- Top flange of an oil diffusion pump and body of its butterfly valve. The pump, up to 32 kg, hangs from it.
- Datum: top face and pump axis.
- Chamber port: ISO-F DN160, 225 mm across, eight M10 bolts from above on 200 mm; centring recess 153 mm.
- Valve shaft: 14 mm, 26 mm down. Two bushes, 19 × 12 mm, start 76.5 mm from the axis. One end leaves through a 21.5 mm gland, 23.5 mm deep from the seal housing, which sits 110 mm out on three M4 (32 mm circle).
- Plate seal: 3.9 mm cord on a 143.9 mm circle, 15 mm below the shaft, squeezed 0.8 mm. Shut, the plate bears 1.8 kN.
- Roughing tube: 28 mm, 21 mm down, 54° anticlockwise from the shaft's outer end; open to the chamber with the valve shut.
- Cylinder bracket: two M6, 56 mm apart, 26 mm down, 61° clockwise; 1.2 kN.
- Below: 2 mm sheet with a 156 mm hole, 54 mm down.
- 300 a year.

One ring serves as flange and valve body, so it is 46 mm deep: the shaft lies at 26 mm and the seat ends at 45 mm. It is turned from 304L, then milled and tapped.

- **Seat:** a cone at 11.8° to the axis, square to a line from the shaft's middle through the seal. The swinging O-ring therefore closes onto it evenly. Its narrowest bore is 144.6 mm.
- **Roughing bore:** 22 mm across, with its lower edge 5 mm above the seat, on the chamber side.
- **Shaft bore:** both bush seats are bored in one line from the front. The bore stops 89 mm past the axis, so only one end needs seals.
- **Bolt holes:** M10, 18 mm deep, set 22.5° to either side of the shaft. A hole on the shaft's line would break into the gland.
- **Weld neck:** it ends in a spigot with a 1.75 mm wall, close to the 2 mm sheet, so the weld need not heat the whole ring.

CAD program (OpenSCAD, mm):

```openscad
// Inlet flange.

$fn = 96;
eps = 0.01;

PITCH = [[3, 0.5], [4, 0.7], [5, 0.8], [6, 1], [8, 1.25], [10, 1.5], [12, 1.5]];  // M12 is fine
TOP = 588;
FLANGE_R = 112.5;
FLANGE_H = 46;
INLET_R = 76.5;
BOLT_R = 100;
BOLT_N = 8;
BOLT_DEPTH = 18;
LIP_R = 78;  // weld neck
LIP_H = 8;
FLAT_Y = 110;  // flat for the shaft housing
WALL = 2;
WELD_PLAY = 0.5;
ROUGH_AZ = -36;
ROUGH_Z = 567;
ROUGH_D = 28;
ROUGH_BORE = 22;
ROUGH_SEAT = 107;
SHAFT_Z = 562;
SEAL_BORE = 140;
SEAL_CORD = 3.9;
SEAL_DROP = 15;
SQUEEZE = 0.8;
SEAL_R = (SEAL_BORE + SEAL_CORD) / 2;
SEAT_ANGLE = atan2(SEAL_DROP, SEAL_R);
SEAT_SPHERE = norm([SEAL_R, SEAL_DROP]) + SEAL_CORD / 2 - SQUEEZE;  // the seat touches this sphere about the shaft
GLAND_D = 21.5;
GLAND_LEAD = 2.2;
BUSH_D = 19;  // the bushes pass the gland without touching it
BUSH_L = 12;
BUSH_COLLAR = 2;
BUSH_END = 89;
SEALS_Y = INLET_R + BUSH_L;
GLAND_DEPTH = FLAT_Y - SEALS_Y + BUSH_COLLAR;
HOUSING_PCR = 16;
HOUSING_HOLES = [for (a = [90, 210, 330]) HOUSING_PCR * [cos(a), sin(a)]];
FOOT_AZ = 209;
FOOT_SCREW = 28;
FOOT_THREAD = 12;

// A place whose z axis points away from the pump's axis, with y up.
module radial(azimuth, r, z) {
    rotate([0, 0, azimuth]) translate([r, 0, z]) rotate([90, 0, 90]) children();
}

// A place y in front of the pump's axis whose z axis points to the front, with y up.
module front(x, y, z) {
    translate([x, -y, z]) rotate([90, 0, 0]) children();
}

function seat_r(drop) = SEAT_SPHERE / cos(SEAT_ANGLE) - drop * tan(SEAT_ANGLE);

module turned(points) {
    rotate_extrude() polygon(points);
}

// A blind hole below z = 0 that ends in a 140 degree point.
module drilled(d, depth) {
    turned([[0, 0], [d / 2, 0], [d / 2, -depth], [0, -depth - d / 2 * tan(20)]]);
}

module tapped(d, depth) {
    pitch = lookup(d, PITCH);
    translate([0, 0, -depth]) cylinder(h = depth + eps, d = d);
    drilled(d - pitch, depth + 2 * pitch);
}

axis = SHAFT_Z - TOP;
neck = -FLANGE_H - LIP_H;
spigot = LIP_R - WELD_PLAY / 2;
upper = SEAL_DROP - 4;
lower = SEAL_DROP + 4;

difference() {
    turned([
        [INLET_R, 0], [FLANGE_R - 0.8, 0], [FLANGE_R, -0.8],
        [FLANGE_R, 0.8 - FLANGE_H], [FLANGE_R - 0.8, -FLANGE_H],
        [LIP_R + WALL, -FLANGE_H], [LIP_R + WALL, neck],
        [spigot, neck], [spigot, neck - WALL], [LIP_R - WALL, neck - WALL],
        [LIP_R - WALL, neck + WALL], [seat_r(lower), -FLANGE_H - 2],
        [seat_r(lower), axis - lower],
        [seat_r(upper), axis - upper], [INLET_R, axis - upper + 5]  // conical valve seat
    ], $fn = 360);

    for (i = [0 : BOLT_N - 1])
        rotate([0, 0, (i + 0.5) * 360 / BOLT_N]) translate([BOLT_R, 0, 0])
            tapped(10, BOLT_DEPTH);

    front(0, FLAT_Y, axis) {
        translate([-30, -30, 0]) cube([60, 60, 5]);
        translate([0, 0, -GLAND_DEPTH]) cylinder(h = GLAND_DEPTH + eps, d = GLAND_D);
        translate([0, 0, -GLAND_LEAD])
            cylinder(h = GLAND_LEAD + eps, r1 = GLAND_D / 2,
                     r2 = GLAND_D / 2 + (GLAND_LEAD + eps) * tan(30));
        translate([0, 0, -FLAT_Y - BUSH_END])
            cylinder(h = FLAT_Y + BUSH_END + eps, d = BUSH_D);
        for (p = HOUSING_HOLES)
            translate(p) tapped(4, 8);
    }

    radial(ROUGH_AZ, ROUGH_SEAT, ROUGH_Z - TOP) {
        cylinder(h = 10, d = ROUGH_D + WELD_PLAY);
        translate([0, 0, -40]) cylinder(h = 40 + eps, d = ROUGH_BORE);
    }

    radial(FOOT_AZ, FLAT_Y, axis)
        for (x = [-FOOT_SCREW, FOOT_SCREW])
            translate([x, 0, 0]) tapped(6, FOOT_THREAD);
}
```
